One half of a toy robot's hand-held power block. A matching half closes it at x = 0. Millimetres: x outward, y backward, z up, from the output axis, 40 behind the hub's face.

1. Bear a turning hub, 28 across, its 31 flange at y -29.7 to -28.2.
2. Hold gearbox lugs, 1.6 x 5, reaching x 19.6 at y -17.9, z 7 and -16; a 1.2 board, underside z 7.5, edge x 16.8, notched to x 15.6 at y -1.1 to 1.1 and from y 30.3 to its rear; a cell, 7 x 25 x 36.5, from y -6 backward, middle z -10, outer face x 15.6; a guard, 16 x 20 x 1, glued behind the side mount at x 16.6 to 17.6.
3. Admit a 10.6 x 8.5 plug at y 22.5, z 10, to a 7.5 x 2.6 socket with its mouth at x 21.4, on a tab of the board that reaches x 20.2.
4. Stop a 12 button at y 29.5 by its flange, 16 wide, y 22.3 to 30.3, underside z 14.9, after 1 of travel, at 25 N.
5. Take link jaws, 12 apart over their 8.8 wide inner parts and 15 beside them, 4.9 long from the meeting plane, with 4 wide barbs that hook 2.8 past it: one pair at x 25.5, y 5, z -12, turned 15 degrees with its rear jaw up, and half of such pairs, not turned, on top (y 2.5, z 28.5), rear (y 40, z -6) and belly (y 10, z -40.5).
6. Meet the other half's 1.4 lip and four 2.2 screws, at y -20, z 17.8; y -24.6, z -23; y 29, z -25; and y 36.5, z 10.3.
7. At most 95 x 80 x 32, glossy; 20,000 yearly.

Everything inside has to go in from the seam, so the half is one ABS moulding that opens along x. Its ribs start at their inner ends and thicken toward the 2.2 mm wall with 0.7 degrees of draft. The outside is half an egg, 76.5 long with its collar, 72 high and 28 deep.

The collar's bore is 28.3 mm, and a groove in it traps the hub's flange. The lugs enter flared sockets. The board slides into two forks with 1.4 mm slots and flared mouths, which hold it upright until the block is closed. A rib behind the cell ends at x 16.6, which leaves 1 mm for a pad. The side mount's windows open into the block behind the cell, so the guard must be glued over them before the cell goes in; it keeps pins and drink off the pouch.

A 1.6 mm ledge under the button's flange takes the 25 N, and a front wall ties it to the shelf above. The plug's recess is 0.8 mm larger than the grip. Each mount has a block between pockets 6.6 deep; it is 14.8 mm wide over its posts and 11.9 between them, where the jaws grip. A rebate takes the other half's lip, and the screws cut their thread in 1.75 mm pilots.

CAD program (CadQuery, mm):

```python
"""Left shell. It is built on +x and mirrored at the end, so the brief's outward x is -x in the result."""

import math
import cadquery as cq

DRAFT = 0.7  # ribs, bores and pockets
SHUT_OFF = 3  # the lean of edges along which the halves of a mould shut on each other
PLAY = 0.2  # between mouldings that slide together or turn
BLOCK = 6  # half the gap between the jaws
SNUG = 0.05  # on each side of a jaw
FLANK = BLOCK - SNUG  # half the block that the other jaws grip
TENON, POST = 4.4, 7.4  # each jaw's inner part, of that half width, runs between two posts of the other block, so that jaws and not barbs bear bending both ways
BARB_W = 4
CATCH = 2.8  # from the meeting plane to the edge that a barb hooks under
WINDOW_W = BARB_W + 0.6
END_WALL = 1.2
END_ROOM = 2 * (FLANK - END_WALL)
POCKET_DEPTH, POCKET_HALF = 6.6, 9.2  # a mount's pockets, which take the jaws
POCKET_WALL, MOUNT_TOP = 1.3, 1.8
EGG_X, EGG_Y, EGG_Z, EGG_FULL = 28, 37.5, 36, 2.7  # half axes and exponent of the egg
EGG_CENTRE = (5, -6)
WALL = 2.2
LIP = 1.4
HUB_Y, HUB_R, HUB_L = -40, 14, 11.8
HUB_FLANGE_R, HUB_FLANGE = 15.5, 1.5
COLLAR_Y, COLLAR_END, COLLAR_R = -34, -26.5, 17.6
SIDE_MOUNT, REAR_MOUNT, MOUNT_REACH = 25.5, 40, 12
HIP, HIND_SWING = (EGG_CENTRE[0], -12), 15  # y and z of the side mount, and how many degrees it is turned about x
SEAM_MOUNTS = [  # y and z of the block's top, its direction, and how far the pockets reach
    (2.5, 28.5, 0, 14.5),
    (REAR_MOUNT, EGG_CENTRE[1], -90, MOUNT_REACH - 0.4),
    (10, -40.5, 180, 14.5),
]
SHELL_SCREWS = [(-20, 17.8), (-24.6, -23), (29, -25), (36.5, 10.3)]
SHELL_PILOT = 1.75
BUTTON_Y, BUTTON_D, SHELF_Z, RIB = 29.5, 12, 17.5, 1.4
BUTTON_TRAVEL = 1
BUTTON_WING = 2
BUTTON_FOOT = 14.9
LEDGE_T = 1.6
GUARD_L = 16
GUARD_W = 20
GUARD_T = 1
DECK_Y = -9.2
RIM = 7.9
COVER = 1.6
LUGS_Z, LUG_W, LUG_TIP, LUG_SEAT = (7, -16), 5, 19.6, 17.8
CELL_W = 25
CELL_L = 32
CELL_Y, CELL_Z = -6, -10  # front end, and the middle of its width
PAD_L = 28
BED_X = SIDE_MOUNT - POCKET_DEPTH - POCKET_WALL - GUARD_T
BOARD_Z, BOARD_T = 7.5, 1.2
BOARD_HALF = 16.8
BOARD_RIBS, BOARD_NOTCH_W, BOARD_NOTCH = (0, 31.4), 2.2, 1.2
FORK_JAW, FORK_MOUTH = 1.8, 0.8
LEFT_FORKS = (10, 6.5)
USB_Y, USB_EDGE, USB_MOUTH = 22.5, 20.2, 21.4
USB_W = 7.5
USB_H = 2.6
USB_GRIP = (10.6, 8.5)  # the largest grip of a USB Micro-B plug


def slope(length, degrees=DRAFT):
    return length * math.tan(math.radians(degrees))


def polar(radius, degrees):
    return radius * math.cos(math.radians(degrees)), radius * math.sin(math.radians(degrees))


def side_plane(x, y, z, degrees):
    """A plane that faces +x, turned about its normal."""
    return cq.Plane((x, y, z), (0, *polar(1, degrees)), (1, 0, 0))


def tapered(place, centre, long, high, length, degrees=DRAFT):
    """A block that starts as a rectangle round that centre and narrows on all four sides, or widens if the angle is negative."""
    less = slope(abs(length), degrees)
    return (
        cq.Workplane(place)
        .transformed(rotate=(math.copysign(90, length), 0, 0), offset=centre)
        .wedge(long, abs(length), high, less, less, long - less, high - less, centered=(True, False, True))
    )


def gathered(shapes):
    """Several shapes on one stack, to be cut or joined in one go."""
    stack = cq.Workplane()
    for shape in shapes:
        stack = stack.add(shape)
    return stack


def joined(shapes):
    return cq.Workplane().union(gathered(shapes))


def pilot(y, z, diameter, depth):
    """The hole for a thread-forming screw, from the seam."""
    return cq.Solid.makeCone(
        (diameter + slope(depth)) / 2, (diameter - slope(depth)) / 2, depth, cq.Vector(0, y, z), cq.Vector(1, 0, 0)
    )


def egg_section(inset, degrees):
    """The egg's outline, or what lies that far inside it, at an angle from the seam."""
    def fullness(degrees):
        return (abs(math.cos(math.radians(degrees))) ** EGG_FULL + abs(math.sin(math.radians(degrees))) ** EGG_FULL) ** (-1 / EGG_FULL)

    outline = [polar(fullness(a), a) for a in range(-45, 315, 15)]
    along, out = polar(fullness(degrees), degrees)
    x = (EGG_X - inset) * out
    size = along * (1 - slope(x, 1) / EGG_Y)
    points = [
        cq.Vector(x, EGG_CENTRE[0] + (EGG_Y - inset) * size * p, EGG_CENTRE[1] + (EGG_Z - inset) * size * q)
        for p, q in outline
    ]
    return cq.Wire.assembleEdges([cq.Edge.makeSpline(points, periodic=True)])


def egg_half(inset=0.0):
    """The egg on the +x side of its seam, or what lies that far inside it."""
    return cq.Workplane(obj=cq.Solid.makeLoft([egg_section(inset, 10.5 * k) for k in range(9)]))


def mount_plan(place, height, reach, grow=0.0):
    """A mount's outline: the block between two half ellipses, with the jaws on x."""
    long, half = reach - BLOCK + grow, POCKET_HALF + grow
    return (
        cq.Workplane(place)
        .transformed(offset=(0, 0, height))
        .moveTo(BLOCK, -half)
        .ellipseArc(long, half, -90, 90)
        .lineTo(-BLOCK, half)
        .ellipseArc(long, half, 90, 270)
        .close()
    )


def mount_windows(place):
    """The windows in the flanks of a mount's block, which run on through the floor of its pockets."""
    long, shut = 2 * (FLANK + 0.05 + slope(CATCH)), POCKET_DEPTH - CATCH
    more = 2 * slope(shut, SHUT_OFF)
    return tapered(place, (0, 0, -CATCH), long, WINDOW_W, -shut, -SHUT_OFF).union(
        tapered(place, (0, 0, -POCKET_DEPTH), long + more, WINDOW_W + more, -POCKET_WALL - 1, -DRAFT)
    )


def end_on_mount(place, reach, height, hollow):
    """For a mount that is moulded along its own axis, with its block's top on the plane: its housing, what is open outside, and what is hollow inside."""
    floor = POCKET_DEPTH + POCKET_WALL
    housing = cq.Workplane(obj=cq.Solid.makeLoft([
        mount_plan(place, -floor, reach, POCKET_WALL - 0.2).val(),
        mount_plan(place, height, reach, POCKET_WALL + 0.1).val(),
    ]))
    outside = cq.Workplane(obj=cq.Solid.makeLoft([
        mount_plan(place, -POCKET_DEPTH, reach, -0.2).val(),
        mount_plan(place, 4, reach, 0.1).val(),
    ]))
    outside = outside.cut(tapered(place, (0, 0, 0), 2 * POST, 3 * POCKET_HALF, -floor, -DRAFT))
    mortise = POST + 0.6 - FLANK  # the ways between the block's posts, in which the jaws run
    outside = outside.union(gathered(
        tapered(place, (side * (FLANK + mortise / 2), 0, 0), mortise, 2 * (TENON + SNUG), -POCKET_DEPTH)
        for side in (-1, 1)
    ))
    inside = tapered(place, (0, 0, -MOUNT_TOP), END_ROOM, hollow, -floor, -DRAFT).union(mount_windows(place))
    return housing, outside, inside


def seam_mount(y, z, degrees, reach):
    """For half of a mount that lies on the seam: its housing, which runs on to the wall, and what is open outside."""
    place = side_plane(0, y, z, degrees)
    pockets = joined(
        tapered(
            place, (side * (flank + reach + 0.3) / 2, -POCKET_DEPTH - 0.1 + 10, 0),
            reach + 0.3 - flank, 20, deep + SNUG / 2,
        )
        for flank, deep in ((POST - 0.1, EGG_X), (FLANK - 0.02, TENON))  # beyond the posts, and between them
        for side in (-1, 1)
    )
    housing = (
        tapered(place, (0, -POCKET_DEPTH - POCKET_WALL + 7, 0), 2 * (reach + 0.3 + POCKET_WALL), 14, EGG_X, -DRAFT)
        # the block's hollow has a floor, so that its windows lead nowhere
        .cut(tapered(place, (0, -(POCKET_DEPTH + MOUNT_TOP) / 2, 0), END_ROOM, POCKET_DEPTH - MOUNT_TOP, EGG_X))
        .cut(pockets)
    )
    top = cq.Plane(place.origin, place.xDir, place.yDir)
    # windows for the barbs
    windows = cq.Workplane(place).moveTo(0, -CATCH - 1.4).rect(2 * BLOCK + 1, 2.8).extrude(WINDOW_W / 2)
    outside = (
        pockets
        .union(tapered(place, (0, -0.08 + 6, 0), 2 * reach, 12, POCKET_HALF + 1))
        .intersect(mount_plan(top, 0, reach).extrude(10, both=True))
        .union(windows)
    )
    return housing, outside


SIDE_PLACE = side_plane(SIDE_MOUNT, *HIP, HIND_SWING)
LEDGE_Z = BUTTON_FOOT - BUTTON_TRAVEL - slope(BUTTON_D / 2 + BUTTON_WING)


def collar_bore():
    """The hub's bearing in the nose, with the groove for its flange."""
    bore, groove, back = HUB_R + 0.15, HUB_FLANGE_R + 0.3, HUB_Y + HUB_L
    return (
        cq.Workplane("XY")
        .polyline([
            (0, COLLAR_Y - 1), (bore + 0.5, COLLAR_Y - 1), (bore + 0.5, COLLAR_Y), (bore, COLLAR_Y + 0.5), (bore, back - HUB_FLANGE - 0.25), (groove, back - HUB_FLANGE - 0.1),
            (groove, back + 0.1), (bore, back + 0.25), (bore, COLLAR_END + 0.6), (0, COLLAR_END + 0.6),
        ])
        .close()
        .revolve(360, (0, 0, 0), (0, 1, 0))
    )


def button_hole():
    button = cq.Workplane("XY", origin=(0, BUTTON_Y, LEDGE_Z - LEDGE_T - 1)).circle(BUTTON_D / 2 + PLAY).extrude(EGG_Z)
    return button.cut(  # at its rear the hole ends above the screw's boss
        cq.Workplane("XY", origin=(0, BUTTON_Y + BUTTON_D / 4, LEDGE_Z - 0.1 - EGG_Z))
        .box(2 * BUTTON_D, BUTTON_D, EGG_Z, centered=(True, False, False))
    )


def standing(x, *shapes):
    """Ribs or bosses that begin at x and grow thicker toward the wall: rectangles (y, z, long, high) or circles (y, z, radius)."""
    ribs = []
    for y, z, *size in shapes:
        if len(size) == 2:
            ribs.append(tapered("YZ", (y, z, x), *size, EGG_X - x, -DRAFT))
        else:
            radius = size[0]
            ribs.append(cq.Solid.makeCone(
                radius, radius + slope(EGG_X - x), EGG_X - x, cq.Vector(x, y, z), cq.Vector(1, 0, 0)
            ))
    return joined(ribs)


def slots(x, floor, *rectangles):
    """Slots (y, z, long, high) that are open at x and narrow toward their floor."""
    return joined(tapered("YZ", (y, z, floor), long, high, x - floor, -DRAFT) for y, z, long, high in rectangles)


def funnels(x, length, flare, *rectangles):
    """The flared mouths of such slots, which are open at x."""
    lean = math.degrees(math.atan(flare / length))
    return joined(tapered("YZ", (y, z, x + length), long, high, -length - 0.1, -lean) for y, z, long, high in rectangles)


def board_forks(starts):
    z = BOARD_Z + BOARD_T / 2
    return joined(
        standing(x, (y, z, BOARD_NOTCH_W - 0.4, BOARD_T + 2 * FORK_JAW))
        .cut(slots(x - 1, BOARD_HALF - BOARD_NOTCH + 0.1, (y, z, 3, BOARD_T + PLAY)))
        .cut(funnels(x, 2 * FORK_MOUTH, FORK_MOUTH, (y, z, 3, BOARD_T + PLAY)))
        for y, x in zip(BOARD_RIBS, starts)
    )


def button_guide():
    """A shelf over the button's flange, a ledge under it that is its stop, and a wall in front that joins them."""
    front, long = BUTTON_Y - BUTTON_D / 2 - 2.1, BUTTON_D / 2 + 4
    shelf = (BUTTON_Y + 2, SHELF_Z + RIB / 2, BUTTON_D + 10, RIB)
    ledge = (front + (long - RIB) / 2, LEDGE_Z - LEDGE_T / 2, long, LEDGE_T)
    return standing(0, shelf, ledge, (front, (SHELF_Z + LEDGE_Z) / 2, RIB, SHELF_Z - LEDGE_Z + 1))


def nose_collar():
    """The half of the collar on the +x side."""
    lean = math.degrees(math.atan(0.08))  # of the rounded edge where it leaves the front
    dx, dy = polar(0.9 * math.sqrt(2) / math.cos(math.radians((45 - lean) / 2)), (45 + lean) / 2)
    return (
        cq.Workplane("XY")
        .moveTo(COLLAR_R + 0.8, COLLAR_END + 3)
        .lineTo(HUB_R, COLLAR_END + 3)
        .lineTo(HUB_R, COLLAR_Y - 0.05)
        .lineTo(COLLAR_R - 1.8, COLLAR_Y)
        .threePointArc((COLLAR_R - 1.8 + dx, COLLAR_Y + dy), (COLLAR_R, COLLAR_Y + 1.8))
        .close()
        .revolve(360, (0, 0, 0), (0, 1, 0))
        .intersect(cq.Workplane("XY").box(2 * EGG_X, 3 * EGG_Y, 2 * EGG_Z, centered=(False, True, True)))
    )


def shell_half(*fittings):
    """What both shells share, with one shell's own fittings, on the +x side."""
    housing, outside, inside = end_on_mount(SIDE_PLACE, MOUNT_REACH, 3, GUARD_W - 3.4)
    seam_mounts = [seam_mount(*mount) for mount in SEAM_MOUNTS]
    lug_y = DECK_Y - RIM - COVER / 2
    lugs = [(lug_y, z) for z in LUGS_Z]
    guard_ribs = (  # the guard lies between these
        cq.Workplane(SIDE_PLACE)
        .workplane(offset=BED_X - SIDE_MOUNT)
        .rarray(GUARD_L + PLAY + RIB, 1, 2, 1)
        .rect(RIB, GUARD_W / 2)
        .extrude(GUARD_T + 0.1)
    )
    ribs = (
        housing
        .union(guard_ribs)
        .cut(inside)
        .union(gathered([
            *(mount[0] for mount in seam_mounts),
            standing(0, ((COLLAR_Y + COLLAR_END) / 2 - 0.2, 0, COLLAR_END - COLLAR_Y, 2 * COLLAR_R - 1)),  # bulkhead round the hub
            button_guide(),
            standing(LUG_SEAT, *[(y, z, COVER + 2.6, LUG_W + 2.6) for y, z in lugs]),  # sockets for the gear case
        ]))
        .cut(slots(LUG_SEAT - 1, LUG_TIP + 0.1, *[(y, z, COVER + PLAY, LUG_W + PLAY) for y, z in lugs]))
        .cut(slots(LUG_SEAT - 1, EGG_X, *[(y, z, COVER - 0.2, LUG_W - 1.8) for y, z in lugs]))
        .cut(funnels(LUG_SEAT, 0.7, 0.4, *[(y, z, COVER + PLAY, LUG_W + PLAY) for y, z in lugs]))
        .union(gathered(fittings))
    )
    room = egg_half(WALL).cut(ribs)  # what stays hollow between the ribs and bosses
    # all that opens outward: four mounts, the hub's bore and the button's hole
    openings = [outside, *(mount[1] for mount in seam_mounts), collar_bore(), button_hole()]
    return egg_half().union(nose_collar()).cut(room).cut(gathered(openings))


def seam_band(outer, inner, margin, height):
    """A band on the seam between two depths under the skin, which stops that far from the collar, the mounts and the button."""
    band = cq.Solid.extrudeLinear(egg_section(outer, 0), [egg_section(inner, 0)], cq.Vector(height, 0, 0))
    gaps = [
        cq.Solid.makeCylinder(radius + margin, height + 2, cq.Vector(-1, y, z), cq.Vector(1, 0, 0))
        for y, z, radius in [(y, z, reach + 2) for y, z, _, reach in SEAM_MOUNTS] + [(COLLAR_END - 3, 0, COLLAR_R + 2), (BUTTON_Y - 1, SHELF_Z + 6, BUTTON_D)]
    ]
    return cq.Workplane(obj=band).cut(gathered(gaps))


def screw_ties(radius):
    """The screw bosses, each tied to the wall by a rib, or standing in it."""
    (y1, z1), (y2, z2), (y3, z3), _ = SHELL_SCREWS
    return standing(0, *[(y, z, radius) for y, z in SHELL_SCREWS], (y1, z1 + 4, RIB, 8), (y2 - 4, z2, 8, RIB), (y3 + 6, z3, 12, RIB))


USB_PLACE = (USB_MOUTH + 0.2, USB_Y, BOARD_Z + BOARD_T + USB_H / 2)


def usb_recess():
    """Room for the grip of a USB Micro-B plug."""
    long, high, more = USB_GRIP[0] + 0.8, USB_GRIP[1] + 0.8, slope(8, 1)
    mouth = cq.Sketch().rect(long, high).vertices().fillet(1.2)
    end = cq.Sketch().rect(long + 2 * more, high + 2 * more).vertices().fillet(1.2 + more)
    return (
        cq.Workplane("YZ", origin=USB_PLACE)
        .placeSketch(mouth, end.moved(cq.Location(cq.Vector(0, 0, 8))))
        .loft(ruled=True)
    )


def usb_window():
    return (
        cq.Workplane("YZ", origin=USB_PLACE)
        .rect(USB_W + 0.6, USB_H + 0.6)
        .extrude(-(USB_MOUTH - USB_EDGE))
        .edges("|X")
        .fillet(0.5)
    )


cell_y = CELL_Y + CELL_L / 2
fittings = [
    screw_ties(2.2),
    standing(USB_EDGE + 0.2, (USB_Y, BOARD_Z + BOARD_T + USB_H / 2, USB_GRIP[0] + 3.2, USB_GRIP[1] + 3.2)),
    board_forks(LEFT_FORKS),
    standing(BED_X, (cell_y + 11.5, CELL_Z, RIB, 16)),  # with the guard, the cell's bed
    standing(BED_X - 6, (cell_y, CELL_Z - CELL_W / 2 - 0.9 - RIB / 2, PAD_L - 4, RIB)),  # and its fence
]
shell = shell_half(*fittings).cut(gathered([
    seam_band((WALL - PLAY) / 2, WALL + 0.15, 0, LIP + PLAY),  # rebate
    usb_recess(),
    usb_window(),
    *(pilot(y, z, SHELL_PILOT, 9) for y, z in SHELL_SCREWS),
]))

result = shell.mirror("YZ")
```
